The rotor core of a synchronous motor is a stack of 91 equal sheets, 45.5 mm long, and 136,500 sheets are needed a year. It turns at up to 3,500 rpm in a stator bore of 86.2 mm and passes on 39 N m at peak. The shaft's seat is 34 h5, with two opposite keyways 5.2 mm wide and 2.3 mm deep. Twenty magnet blocks, 4.5 mm thick and 14 mm deep, stand like spokes from 26.5 mm off the axis and are pushed in endways. Plastic will later be injected through the stack to lock them. As little flux as possible should pass from one side of a magnet to the other through the iron.

The field stands nearly still in the rotor, so sheet of 0.5 mm will do, stamped in a progressive die. The outside is 85 mm, for an air gap of 0.6 mm.

Each pocket gives its magnet 0.05 mm of play on every side, between four shoulders 0.8 mm high that stop it inward and outward. Beyond the shoulders the pocket runs on as a flux barrier, which also lets the plastic through.

Only thin iron closes the magnet's short way round: a 0.7 mm bridge outside and a 1.2 mm web inside, which soon saturate. The webs must still hold. At peak each pole takes 39/20/0.0425 = 46 N at the rim. Bending one web alone over 20 mm, that makes about 86 MPa, with bridges and plastic left out.

The bore is 33.94 mm, a press fit. Two opposite tabs, 5 mm wide and 2 mm high, clock the sheet without upsetting balance.

CAD program (CadQuery, mm):

```python
"""Rotor lamination."""

import math
import cadquery as cq

ROTOR_SHEET = 0.5
ROTOR_D = 85
POLES = 20
MAGNET_T, MAGNET_W, MAGNET_R = 4.5, 14, 26.5
MAGNET_PLAY = 0.05
NIB_H, NIB_L = 0.8, 0.9  # the shoulders that hold a magnet inward and outward
BRIDGE, SPOKE = 0.7, 1.2
BARRIER_R = 22.5
CORE_SEAT_D = 34
CORE_SHRINK = 0.06
TABS, TAB_W, TAB_H = 2, 5, 2  # opposite each other, for balance


def tan(degrees):
    return math.tan(math.radians(degrees))


def both_sides(half):
    """Corners above the x axis, followed by their mirror images."""
    return [*half, *[(x, -y) for x, y in reversed(half)]]


def flux_barriers():
    """Upper corners of the inner and the outer flux barrier of the pocket along x; the inner one narrows to a neck at its magnet, and the outer one is as narrow all along."""
    neck, nib = MAGNET_T / 2 + MAGNET_PLAY - NIB_H, MAGNET_R - MAGNET_PLAY - NIB_L
    spoke = lambda r: (r, r * tan(180 / POLES) - SPOKE / 2)
    return [spoke(BARRIER_R), spoke(nib - SPOKE / 2), (nib, neck)], [(ROTOR_D / 2 - BRIDGE, neck)]


def magnet_pocket():
    """Corners of one pocket, which lies along x: inner flux barrier, magnet's room between four shoulders, outer flux barrier."""
    near, far, half = MAGNET_R - MAGNET_PLAY, MAGNET_R + MAGNET_W + MAGNET_PLAY, MAGNET_T / 2 + MAGNET_PLAY
    inner, outer = flux_barriers()
    return both_sides([*inner, (near, half - NIB_H), (near, half), (far, half), (far, half - NIB_H), *outer])


def rotor_bore():
    """The bore's diameter, and the corners of one of the tabs that clock the sheet."""
    return CORE_SEAT_D - CORE_SHRINK, both_sides([(CORE_SEAT_D / 2 - TAB_H, TAB_W / 2), (CORE_SEAT_D / 2 + 1, TAB_W / 2)])


bore, tab = rotor_bore()
pocket = cq.Workplane("XY").polyline(magnet_pocket()).close().extrude(ROTOR_SHEET).val()
tab = cq.Workplane("XY").polyline(tab).close().extrude(ROTOR_SHEET).val()

sheet = (
    cq.Workplane("XY")
    .circle(ROTOR_D / 2)
    .circle(bore / 2)
    .extrude(ROTOR_SHEET)
    .polarArray(0, 0, 360, TABS)
    .eachpoint(lambda loc: tab.moved(loc), combine=True)
    .polarArray(0, 0, 360, POLES)
    .eachpoint(lambda loc: pocket.moved(loc), combine="cut")
)

result = sheet
```
